Each shoulder of a two-armed robot finds its origin with a small inductive sensor, threaded M5 × 0.5, that looks up at a mark in the hub turning above it. The plate to be designed carries that sensor. From the sensor's axis and the ledge on which the plate rests, the only fastening point is an M3 thread 22 mm away. A cover lies 3 mm above the ledge, with a notch 6 mm wide for the sensor, and the hub's underside is 8.5 mm above the ledge. The ledge's edge runs aslant, 13 mm from the sensor's axis on the line to the thread and nowhere nearer than 6.5 mm, and the room below the sensor is open. Walls of the recess stand 5.1 mm to one side of the line through both points, and 5.1 mm beyond the thread. The sensor must stay 1 mm from the hub, be set on the bench, and go in sideways with the hub in place. The load is negligible. 600 are needed a year.

Setting the sensor on the bench means that the plate itself must hold its height, so the plate is tapped M5 × 0.5 and a thin nut locks the sensor from below. At 3 mm the plate gives six turns of that fine thread and just fills the height under the cover.

It is a plain strip with round ends, 10 mm wide and 32 mm long, laser-cut from 304 sheet and then tapped. Stainless steel needs no coating that would fill the fine thread.

One countersunk M3 screw, 22 mm from the sensor, holds it flush under the cover. The countersink takes about 1.7 mm of the thickness. The recess's side wall, 0.1 mm from the strip, sets its direction. With so little load the screw's clamping holds it there, so a second screw is not needed.

With its face 4.5 mm above the plate, the sensor slides under the hub with the 1 mm gap already set.

CAD program (build123d, mm):

```python
"""Sensor plate."""

from math import acos, atan2, cos, degrees, dist, pi, radians, sin, tan
from build123d import *

CLEARANCE = {3: 3.4, 4: 4.5, 5: 5.5, 6: 6.6, 8: 9}
SUNK_HEAD = 2.24  # ISO 10642, times the thread
SENSOR_PLATE_W = 10
SENSOR_PLATE_T = 3
SENSOR_REACH = 22


def polar(r, angle, centre=(0, 0)):
    return centre[0] + r * cos(radians(angle)), centre[1] + r * sin(radians(angle))


def on_top(points, z):
    """Mouths of holes, or seats of screws, on a face that looks up."""
    return [Pos(x, y, z) for x, y in points]


def polygon(*points):
    with BuildSketch() as s:
        Polygon(*points, align=None)
    return s.sketch


def wrap(*circles):
    """The outline of a band laid anticlockwise round circles (x, y, r); it runs inside those with a negative r."""
    normals = [atan2(b[1] - a[1], b[0] - a[0]) - acos((a[2] - b[2]) / dist(a[:2], b[:2])) for a, b in zip(circles, circles[1:] + circles[:1])]
    with BuildSketch() as s:
        with BuildLine():
            for k, (x, y, r) in enumerate(circles):
                come, go, after = normals[k - 1], normals[k], circles[(k + 1) % len(circles)]
                sweep = (go - come) % (2 * pi) if r > 0 else -((come - go) % (2 * pi))
                ThreePointArc(*(polar(r, degrees(come + f * sweep), (x, y)) for f in (0, 0.5, 1)))
                Line(polar(r, degrees(go), (x, y)), polar(after[2], degrees(go), after[:2]))
        make_face()
    return s.sketch


def slot(a, b, w):
    return wrap((*a, w / 2), (*b, w / 2))


def raise_(sketch, z0, z1, mode=Mode.ADD):
    extrude(Pos(Z=z0) * sketch, z1 - z0, dir=(0, 0, 1), mode=mode)


def turned(*profile, mode=Mode.ADD):
    """Revolves the outline (r, z) about Z; a third number chamfers that corner."""
    points = []
    for k, p in enumerate(profile):
        if len(p) == 2:
            points.append(p)
            continue
        for q in (profile[k - 1], profile[(k + 1) % len(profile)]):
            f = p[2] / dist(p[:2], q[:2])
            points.append((p[0] + f * (q[0] - p[0]), p[1] + f * (q[1] - p[1])))
    revolve(Plane.XZ * polygon(*points), Axis.Z, mode=mode)


def holes(places, *steps, point=180):
    """Holes whose wall runs through the steps (diameter, depth), and ends in a point of that angle."""
    d, depth = steps[-1]
    with BuildPart() as tool:
        turned((0, 0), *((d / 2, -z) for d, z in steps), (0, -depth - d / 2 * tan(radians(90 - point / 2))))
    with Locations(*places):
        add(tool.part, mode=Mode.SUBTRACT)


def drilled(places, d, depth):
    holes(places, (d, 0), (d, depth))


def tapped_through(places, m, depth):
    drilled(places, m, depth)


def countersunk(places, m, depth):
    holes(places, (SUNK_HEAD * m, 0), (CLEARANCE[m], (SUNK_HEAD * m - CLEARANCE[m]) / 2), (CLEARANCE[m], depth))


ORIGIN = [(0, 0)]

with BuildPart() as p:
    raise_(slot((0, 0), (0, SENSOR_REACH), SENSOR_PLATE_W), 0, SENSOR_PLATE_T)
    tapped_through(on_top(ORIGIN, SENSOR_PLATE_T), 5, SENSOR_PLATE_T)
    countersunk(on_top([(0, SENSOR_REACH)], SENSOR_PLATE_T), 3, SENSOR_PLATE_T)

result = p.part
```
